The body of a cable connector encloses four soldered joints and the resin poured round them. Datum: its rear face, positive forward.

- Rear: a Pg9 gland screw enters 7.2 mm. A grommet needs a 13.9 mm bore, up to a seat at 13.2 mm.
- A 6.8 mm cable passes through, with a dosing needle beside it. Its wrap ends at 20.5 mm.
- Front: an insulating insert clamps its 14.9 mm flange on an end face at 33.5 mm. It reaches back to 29.3 mm, is 11.45 mm across, and carries a 10 x 1 O-ring at 30.3 mm. Its two opposite lugs, 2.8 mm wide and 0.9 mm deep, must stop it turning.
- An M16 x 0.75 ring, 20 mm across, screws on from the front, back to 29.8 mm.
- 314 N pulls the resin backwards.
- Held by a spanner in assembly. At most 18 g and 20 mm across.
- Damp, -10 to 70 °C.
- 20,000 a year.

The mass limit picks the metal. The body has about 3.6 cm³: 31 g in brass, 10 g in aluminium. It is turned from 6061-T6 bar from both ends, then milled and black anodised.

Inside, the chamber is 11.6 mm, which squeezes the O-ring's 1 mm cord to 0.8 mm. A lead-in opens to 12.8 mm at the front so that the ring is not cut. Toward the rear, a 45° cone narrows to a 9 mm throat. The cured resin cannot pass it: 314 N on 42 mm² is 7.5 MPa. With the cable pushed aside, the throat leaves 2.2 mm for the needle.

The grommet's seat is the rear face of that throat. Two notches, 3 mm wide and 1 mm deep, take the lugs with a little play, so the flange seats first.

The outside swells from 17 to 18 mm, with 0.9 mm of wall round the Pg9 thread. Two flats, 17 mm apart, take the spanner.

CAD program (CadQuery, mm):

```python
"""Barrel."""

import cadquery as cq

BARREL_D, BARREL_REAR_D, BARREL_L = 18, 17, 29.5
FLATS_AF, FLAT_Z, FLAT_L = 17, 19, 8
RING_THREAD = 16
SPIGOT_L = 4
RELIEF_W, RELIEF_D = 1.3, 14.9
PG9 = 15.2
PG9_CORE = 13.9
PG9_DEPTH = 8.5
SEAT_T, THROAT_D, CHAMBER_D = 1, 9, 11.6                    # the grommet's seat passes a dosing needle beside the cable; wiring room
RAMP_D, RAMP_L = 12.8, 1.8                                  # lead-in for the body O-ring
NOTCH_W, NOTCH_L = 3, 1                                     # for the housing's two lugs
GLAND_SHANK = 7.2
THRUST_T = 1.5
GROMMET_L = 5
GROMMET_SQUEEZE = 0.5
SEAT_Z = GLAND_SHANK + THRUST_T + GROMMET_L - GROMMET_SQUEEZE
THROAT_Z = SEAT_Z + SEAT_T
CHAMBER_Z = THROAT_Z + (CHAMBER_D - THROAT_D) / 2
FLANGE_Z = BARREL_L + SPIGOT_L
SWELL = (BARREL_D - BARREL_REAR_D) / 2
SWELL_R = (SWELL**2 + BARREL_L**2) / (2 * SWELL)            # upright where it meets the locking ring


def turn(*corners):
    """Revolves an outline of (diameter, z) about z."""
    outline = cq.Workplane("XZ").polyline([(d / 2, z) for d, z in corners]).close()
    return outline.revolve(360, (0, 0), (0, 1))


shell = (                                   # the shell swells toward the locking ring
    cq.Workplane("XZ")
    .lineTo(BARREL_REAR_D / 2, 0)
    .radiusArc((BARREL_D / 2, BARREL_L), -SWELL_R)
    .lineTo(0, BARREL_L)
    .close()
    .revolve(360, (0, 0), (0, 1))
)
spigot = turn((0, BARREL_L), (RELIEF_D, BARREL_L), (RELIEF_D, BARREL_L + RELIEF_W), (RING_THREAD, BARREL_L + RELIEF_W),
              (RING_THREAD, FLANGE_Z - 0.5), (RELIEF_D, FLANGE_Z), (0, FLANGE_Z))
bore = turn((0, 0), (PG9, 0), (PG9, PG9_DEPTH), (PG9_CORE, PG9_DEPTH), (PG9_CORE, SEAT_Z), (THROAT_D, SEAT_Z), (THROAT_D, THROAT_Z),
            (CHAMBER_D, CHAMBER_Z), (CHAMBER_D, FLANGE_Z - RAMP_L), (RAMP_D, FLANGE_Z), (0, FLANGE_Z))
flats = (                                   # spanner flats
    cq.Workplane("XY", origin=(0, 0, FLAT_Z))
    .pushPoints([(0, side * (FLATS_AF / 2 + 1)) for side in (1, -1)])
    .box(BARREL_D, 2, FLAT_L, centered=(True, True, False))
)
notch = (
    cq.Workplane("XY", origin=(0, 0, FLANGE_Z - NOTCH_L))
    .box(NOTCH_W, BARREL_D, NOTCH_L, centered=(True, True, False))
)

result = shell.union(spigot).cut(bore).cut(flats).cut(notch)
```
